The whole wing of a 15 kg aircraft tilts through 95° on one shaft, and its leads have to pass through that shaft. Measure along it from the middle, left positive. Two bearings of 30 mm bore sit at ±70.5 mm. A drive wheel of the same bore spans 36 to 64 mm, with set screws at 58 mm, one in its underside and one in its rear while the wing is level. A stop arm has one at -58 mm, on top. Each wing half ends in a 27 mm plug that goes 44 mm deep and stops at 152 mm, with M3 threads at 137 and 145 mm, 65° above forward. Four 5 mm power leads and six flat signal leads arrive from below at the middle; the signal leads come out again at ±97 mm. A nylon grommet lines each of the three openings and takes 2.4 mm off its length and width. Each rotor pulls with 130 N at 655 mm, and the drive gives 21 N m. Two shafts a year.

At the bearings, 130 N on 584.5 mm bend the shaft with 76 N m. A tube of 30 x 25 mm has 1,360 mm³, so plain wall sees 56 MPa. The middle slot, 46 x 18 mm, takes away about 80° of the wall and halves the strength, which gives roughly 110 MPa at its edge. When the drive pushes the stop arm against its stop, all 21 N m cross this slot too. Taken as an open strip, 67 mm wide and 2.48 mm thick, the wall would see 3 x 21,000 / (67 x 2.48²) = 153 MPa of shear, and 290 MPa together with the bending. That is an upper bound, since the slot is only 46 mm long and the closed tube at both its ends keeps the strip from warping freely. I choose 7075-T6 to keep a margin at that slot under vibration: it yields near 500 MPa, 1.7 times that bound.

The slots face aft and down at 225°. As the wing rises they swing to 320°, so they always look toward the leads below. The two at ±97 mm need only 18 x 10 mm.

The outside is turned to 29.96 mm in one chucking, so that all seats share an axis. The 0.04 mm of play is room for retaining compound. Both ends are bored to 27 mm for the plugs. Holes for the set screws let their points enter the wall, so that wheel and stop arm can't slip if the compound fails.

The model, in CadQuery:

```python
"""Wing tube."""

import math
import cadquery as cq


def sin(a):
    return math.sin(math.radians(a))


def cos(a):
    return math.cos(math.radians(a))


def tan(a):
    return math.tan(math.radians(a))


Y = cq.Vector(0, 1, 0)
SIDES = (("left", 1), ("right", -1))
DROOP = 4.3
SPAR_SWEEP = 2
TUBE_D, TUBE_BORE, TUBE_HALF, TUBE_FIT = 30, 25, 152, 0.04
TUBE_SLOTS, SLOT_ANGLE = [(0, 46, 18), (-97, 18, 10), (97, 18, 10)], 225  # y, length, width
PLUG_D = 27
PLUG_L = 44
PLUG_SCREW_Y = (137, 145)
MOUNT_Y = 65
WORM_Y = 43
WHEEL_W = 14
WHEEL_SCREW_Z = 22
WHEEL_SCREWS = (90, 180)
FORK_T = 12.7
FORK_SCREW = 90


def rod(at, along, d, length):
    return cq.Workplane(cq.Plane(origin=at, normal=along)).circle(d / 2).extrude(length)


SPAR_WAY = cq.Vector(-tan(SPAR_SWEEP), 1, -tan(DROOP)).normalized()
SPAR_LEAN = cq.Vector(SPAR_WAY.x, 0, SPAR_WAY.z).normalized()  # the side of the tube toward which the spar points
TUBE_OD = TUBE_D - TUBE_FIT
WHEEL_Y, FORK_Y = WORM_Y - WHEEL_W / 2, -MOUNT_Y + 0.6


def about_tilt(angle):
    """A direction square to the tilt axis: 0 is forward and 90 up."""
    return cq.Vector(cos(angle), 0, sin(angle))


TUBE_HOLES = (
    [(s * y, -SPAR_LEAN, 3.1) for y in PLUG_SCREW_Y for _, s in SIDES]
    + [(WHEEL_Y + WHEEL_SCREW_Z, about_tilt(-a), 5.1) for a in WHEEL_SCREWS]
    + [(FORK_Y + FORK_T / 2, about_tilt(FORK_SCREW), 4.1)]
)

half = [
    (TUBE_BORE / 2, TUBE_HALF - PLUG_L),
    (PLUG_D / 2, TUBE_HALF - PLUG_L),
    (PLUG_D / 2, TUBE_HALF - 0.3),
    (PLUG_D / 2 + 0.3, TUBE_HALF),
    (TUBE_OD / 2 - 0.4, TUBE_HALF),
    (TUBE_OD / 2, TUBE_HALF - 0.4),
]
part = (
    cq.Workplane("XY")
    .polyline(half + [(r, -y) for r, y in half[::-1]])
    .close()
    .revolve(360, (0, 0, 0), (0, 1, 0))
)

slot_plane = cq.Plane(origin=about_tilt(SLOT_ANGLE) * 5, xDir=Y, normal=about_tilt(SLOT_ANGLE))
for y, length, width in TUBE_SLOTS:
    part = part.cut(cq.Workplane(slot_plane).center(y, 0).slot2D(length, width).extrude(TUBE_D / 2))

for y, out, d in TUBE_HOLES:
    part = part.cut(rod(Y * y + out * 8, out, d, 8))

result = part
```
